This is a front upright and leg of an indoor display cabinet, with 24 mm of room across the front, beside a door, and 23 mm front to rear. Heights are from the floor: a levelling foot's insert seats against its lower end at 9 mm, the cabinet's top lies on it at 1,580 mm, and a 17 mm wide tongue hanging from that top goes down inside it and takes an M4 screw, driven from the rear, at 1,558 mm. Shelf clips hook in from the rear, their 2 mm blades bedding at 460.5 and 1,200.5 mm and 60 mm above and below each; a clip's nose is 8.5 mm high, drops 4 mm once inside, has a 1.1 mm throat and carries about 70 N, while the whole post may carry 910 N, and 20,000 are needed a year.

The tongue and the foot both need an open end, so the post is a tube. Stock S235 square tube, 20 x 20 x 1 mm, sawn to 1,571 mm, needs no section tooling and fits the room. Its 73 mm², less 2.5 mm² at a slot, carries 910 N at about 13 MPa. The 1 mm wall also suits the clips' 1.1 mm throat.

Six slots, 13 x 2.5 mm, are milled in the middle of the rear wall only. The height lets the 8.5 mm nose in and leaves it room to drop. The round lower end centres the 2 mm blade, which beds 6 mm below the slot's middle, so the middle slots are centred at 466.5 and 1,206.5 mm.

A 5 mm hole at 1,558 mm passes the M4 screw. The wall is too thin for a thread, so the thread belongs in the tongue. The post is powder coated after it is welded into the side frame.

The model, in OpenSCAD:

```openscad
// Front post.

$fn = 96;

HEIGHT = 1600;
FLOOR_GAP = 100;  // under the body
EDGE = 20;  // front edges of top, decks and shelves
TUBE = 20;
TUBE_R = 2;
WALL = 1;
OPENING = (HEIGHT - FLOOR_GAP - 3 * EDGE) / 2;
LOW_SILL = FLOOR_GAP + EDGE;
MID_SILL = LOW_SILL + OPENING + EDGE;
TOP_Z = HEIGHT - EDGE;
LEVELS = [LOW_SILL + OPENING / 2, MID_SILL + OPENING / 2];  // middles of doors and shelves
SCREW_HOLE = 5;
FOOT_H = 7;
INSERT_HEAD = 2;
POST_Z = FOOT_H + INSERT_HEAD;
POST_SCREW_Z = TOP_Z - 22;  // through each post into a spigot of the top
SLOT_W = 2.5;
SLOT_H = 13;
SLOT_PITCH = 60;
SLOT_DROP = 3.5;  // of a slot's middle under the shelf
SLOTS = [for (z = LEVELS, k = [-1, 0, 1]) z - EDGE / 2 - SLOT_DROP + k * SLOT_PITCH];

slot_x = 0;

module rounded_square(size, radius) {
    offset(r = radius)
        square(size - 2 * radius, center = true);
}

module tube() {
    translate([0, 0, POST_Z])
        linear_extrude(height = TOP_Z - POST_Z)
            difference() {
                rounded_square(TUBE, TUBE_R);
                rounded_square(TUBE - 2 * WALL, TUBE_R - WALL);
            }
}

module slots() {
    for (z = SLOTS)
        translate([slot_x, 0, z])
            rotate([-90, 0, 0])
                linear_extrude(height = TUBE)
                    hull()
                        for (side = [-1, 1])
                            translate([0, side * (SLOT_H - SLOT_W) / 2])
                                circle(d = SLOT_W);
}

module screw_hole() {
    translate([0, 0, POST_SCREW_Z])
        rotate([-90, 0, 0])
            cylinder(d = SCREW_HOLE, h = TUBE);
}

difference() {
    tube();
    slots();
    screw_hole();
}
```
